- The renewable sealing face of a boiler drain valve, shut about once a day on a fixed bronze seat.
- Datum: the sealing face; up is away from the seat.
- Seat: flat land from 49 to 60 mm diameter.
- Holder: a cup with a 63 mm bore, floor at 11 mm and rim at 1 mm, and a central pilot of 24.85 mm that ends at the datum.
- Retaining nut: 38.1 mm hexagon, tightened on the pilot's end, so it holds this part without squeezing it.
- Load: up to 9.7 kN on the land with the line empty.
- Medium: steam and water to 208 °C, with scale and sludge.
- A fitter must be able to change it with no adjusting.
- 3,000 a year, plus spares.

Scale gets between the faces, so I want this one to give a little and be cheap to replace. PTFE stands the 208 °C and seals at low pressure. Plain PTFE creeps too easily, so I use the grade with 25% glass fibre.

The load spreads over π/4 × (60² − 49²) = 942 mm², which gives 10 MPa. The holder's cup and the retaining nut limit how far the material can creep.

It is a flat ring turned from tube, with both faces cut. The outside is 62 mm, which covers the land by 1 mm all round and leaves 1 mm on diameter in the cup for growth in heat. The 25 mm hole centres it on the pilot with 0.15 mm of play. At 11 mm thick it ends level with the pilot and stands 1 mm proud of the cup. The cup's 63 mm bore clears the 60 mm land by 1.5 mm all round, so its rim stays off the seat.

The part in CadQuery (millimetres):

```python
"""Disc."""

import cadquery as cq

DISC_D = 62
DISC_HOLE = 25
DISC_HIGH = 11

result = (
    cq.Workplane("XY")
    .circle(DISC_D / 2)
    .circle(DISC_HOLE / 2)
    .extrude(DISC_HIGH)
)
```
